- Carries one filter station on a level drain tube and leads its filtrate down into the tube.
- Datum: the tube's axis.
- Tube: stainless, 32 mm outside, 2 mm wall, with a 13 mm hole in its top. The joint is permanent, and smooth enough to rinse clean.
- Valve above: lower face at 31 mm, with a parallel Rp1/4 internal thread and 11.5 mm of depth. It must seal while facing whichever way the fitter chooses.
- Loads: 50 N sideways, 215 mm above the datum; 15 N m when the valve is screwed on; 100 kPa vacuum.
- Passage of 4 mm or more.
- Water, ethanol and steam at 121 °C.
- 3,000 a year.

A taper thread seals over a range of angles, which a parallel thread against a shoulder does not. The top is therefore R1/4, used with PTFE tape and drawn up about one and a half turns past hand-tight. It ends at 39 mm, 8 mm inside the valve.

I turn the stub from 304 bar and mill its foot to the tube's 16 mm radius. The foot flares in an arc from 13.5 mm to 17 mm. From below, a 90 degree cone widens the bore to 13 mm, and a straight mouth of that width runs on down to the tube. The foot is then 2 to 2.3 mm thick where it meets the tube, close to the tube's own wall, and a TIG weld can go right through. A foot flared to 20 mm would be about 4 mm thick at the sides, too much for that. The weld's filler makes the blend into the tube outside, and is dressed smooth.

The straight mouth is there so that the joint rinses clean. A cone that runs right down to the tube, 12 mm wide along it, opens to 16.7 mm across it, but the tube's hole is only 13 mm. On each side this leaves a lip of tube about 1.9 mm wide, which slopes outward into a narrow pocket 1 mm deep and holds filtrate there. The 13 mm mouth matches the hole all round and leaves no lip.

The 5 mm bore leaves over 3 mm of metal under the thread. At the valve's face the side push gives 50 N x 184 mm = 9.2 N m. On a root of 11.6 mm that is about 63 MPa, well under the yield of 304. At the tube it gives 50 N x 199 mm = 10 N m, about 31 MPa in the foot's ring of 17 mm outside and 13 mm inside.

The part in CadQuery (millimetres):

```python
"""Stub."""

import cadquery as cq

LEAD_IN = 0.9  # chamfer at the start of a thread
G14 = 13.16
R14_GAUGE = 6
R14_TAPER = 1 / 16
TUBE_D = 32
BRANCH_D = 13  # the hole in the tube
STUB_D = 13.5  # 1/4 inch pipe
SADDLE = ((17, 11.5), (17, 16.5), (15, 18.5), (STUB_D, 20.5))  # (diameter, height); thin at the tube, so that the weld goes right through
SADDLE_APEX = 23  # a 90 degree cone widens the bore to the tube's hole, just above the tube
VALVE_RISE = 31  # from the tube's axis to the valve
STUB_END = VALVE_RISE + R14_GAUGE + 2  # one and a half turns past hand-tight
STUB_TIP = G14 - R14_GAUGE * R14_TAPER
TAPER_END = STUB_END - (STUB_D - STUB_TIP) / R14_TAPER
STUB_BORE = 5  # leaves wall under the thread for a push on the funnel

foot = [(d / 2, z) for d, z in SADDLE]

stub = (
    cq.Workplane("XZ")
    .moveTo(*foot[0])
    .lineTo(*foot[1])
    .threePointArc(foot[2], foot[3])
    .lineTo(STUB_D / 2, TAPER_END)
    .lineTo(STUB_TIP / 2, STUB_END)
    .lineTo(0, STUB_END)
    .lineTo(0, SADDLE[0][1])
    .close()
    .revolve(360, (0, 0, 0), (0, 1, 0))
    .faces(">Z")
    .edges()
    .chamfer(LEAD_IN)
)

bore = (
    cq.Workplane("XZ")
    .polyline([
        (0, 0),
        (BRANCH_D / 2, 0),
        (BRANCH_D / 2, SADDLE_APEX - BRANCH_D / 2),  # straight mouth, flush with the hole
        (STUB_BORE / 2, SADDLE_APEX - STUB_BORE / 2),
        (STUB_BORE / 2, STUB_END),
        (0, STUB_END),
    ])
    .close()
    .revolve(360, (0, 0, 0), (0, 1, 0))
)
tube = cq.Workplane("YZ").circle(TUBE_D / 2).extrude(TUBE_D / 2, both=True)

result = stub.cut(bore).cut(tube)
```
